Seal a round service cap on a robot's upper arm against hosing, IP65. The cap is 210 mm in diameter, with a flat rim underneath; the arm's milled face has an opening of 170 mm. Six M5 screws sit on a 186 mm circle, one every 60°, the first square to the arm's long axis.

A steel distance ring, 7 mm outside and 1 mm long, stands round each screw and sets the gap. The rings must not drop into the arm when the cap is lifted. Expect traces of oil from inside and release agent from outside. The cap comes off about once a year, and the seal should survive that. 800 a year.

The gap is fixed at 1 mm by the steel rings, so the seal has to be soft and thicker than that. Closed-cell NBR foam of 1.5 mm is squeezed by a third: enough to follow two milled faces, and little enough that it springs back after a year. NBR stands the oil, and closed cells soak up no water.

It is a flat ring, 170 mm inside and 210 outside, flush with opening and cap. The band is 20 mm wide, with 4.7 mm of foam between each screw hole and the opening.

The six holes are 6.6 mm, 0.4 under the rings. The foam grips them, so gasket and rings are handled as one piece and none falls into the arm. A rule die cuts outline and holes in one stroke; an O-ring groove would have cost a milling pass in every casting.

The model, in CadQuery:

```python
"""Cap gasket large."""

import cadquery as cq

GASKET_FOAM = 1.5
LIMITER = {4: (4.3, 6), 5: (5.3, 7), 6: (6.4, 10)}  # steel rings in a gasket's holes, by screw size: bore and outside

mouth, cap, cap_circle, cap_screws = 170, 210, 186, 6

gasket = (
    cq.Workplane("XY")
    .circle(cap / 2)
    .circle(mouth / 2)
    .extrude(GASKET_FOAM)
)

limiter_holes = (
    cq.Workplane("XY")
    .polarArray(cap_circle / 2, 0, 360, cap_screws)
    .circle((LIMITER[5][1] - 0.4) / 2)  # they grip their rings
    .extrude(GASKET_FOAM)
)

result = gasket.cut(limiter_holes)
```
